Inside a sealed crawler body, a modem and a circuit board above it need a common base that insulates them from the metal floor. Datum: the middle of the base, x across, y to the rear, in mm.

- Room on the floor: 74 x 152.
- Floor threads: M4 at (21, ±50).
- A metal post, 24 x 16 with 3 mm corners, rises from the floor at (0, 27) to the upper board and must pass freely.
- Modem 37 x 58, centred at (-4.5, -31). Its M3 screws at (8.5, -6) and (-17.5, -56) reach 6.5 below it.
- Upper board on four standoffs with M3 studs 6 long, at (±29.5, ±65).
- No screw or stud of the electronics may touch the floor.
- Up to 50 °C outside the body; knocks in transport.
- 150 a year.

Acetal insulates, takes a thread and cuts cleanly, so the base is one flat plate, laser-cut, with its six M3 holes tapped afterwards.

The screws set the thickness. The longest reaches 6.5 mm into the plate, so 8 mm keeps its tip 1.5 mm off the metal floor, and no inserts or nuts are needed.

At 68 x 140 mm the plate leaves 3 mm at each side of the room and 6 mm at each end, so it drops in from above. The window for the post is 26 x 18 mm, 1 mm clear all round, so the post never locates the plate.

Two plain 4.5 mm holes take the M4 screws into the floor.

The model, in FreeCAD:

```python
"""Board plate."""

import FreeCAD as App
import Part
from FreeCAD import Vector


def four(*points):
    return [(s * x, t * y) for x, y in points for t in (1, -1) for s in (1, -1)]


CLEARANCE = {2: 2.4, 2.5: 2.9, 3: 3.4, 4: 4.5, 5: 5.5, 6: 6.6}
PLATE_W = 68
PLATE_L = 140
PLATE_T = 8
PLATE_SCREWS, BOARD_SCREWS = [(21, -50), (21, 50)], four((29.5, 65))
MODEM_AT = (-4.5, -31)
MODEM_SCREWS = [(13, 25), (-13, -25)]
HEAT_POST_AT = (0, 27)
HEAT_POST = (24, 16, 3)


def moved_by(points, at):
    return [(x + at[0], y + at[1]) for x, y in points]


def sink(points, d, depth):
    """Round holes from the top face."""
    return [Part.makeCylinder(d / 2, depth, Vector(x, y, PLATE_T - depth)) for x, y in points]


def rounded_block(width, height, radius, thickness, grow=0):
    w, h = width + 2 * grow, height + 2 * grow
    block = Part.makeBox(w, h, thickness, Vector(-w / 2, -h / 2, 0))
    upright = [e for e in block.Edges if e.BoundBox.ZLength > thickness / 2]
    return block.makeFillet(radius + grow, upright)


plate = rounded_block(PLATE_W, PLATE_L, 4, PLATE_T)
pocket = rounded_block(*HEAT_POST, PLATE_T, 1).translated(Vector(*HEAT_POST_AT, 0))
holes = sink(PLATE_SCREWS, CLEARANCE[4], PLATE_T)
holes += sink(BOARD_SCREWS + moved_by(MODEM_SCREWS, MODEM_AT), 3, PLATE_T)

result = plate.cut([pocket] + holes)
Part.show(result)
```
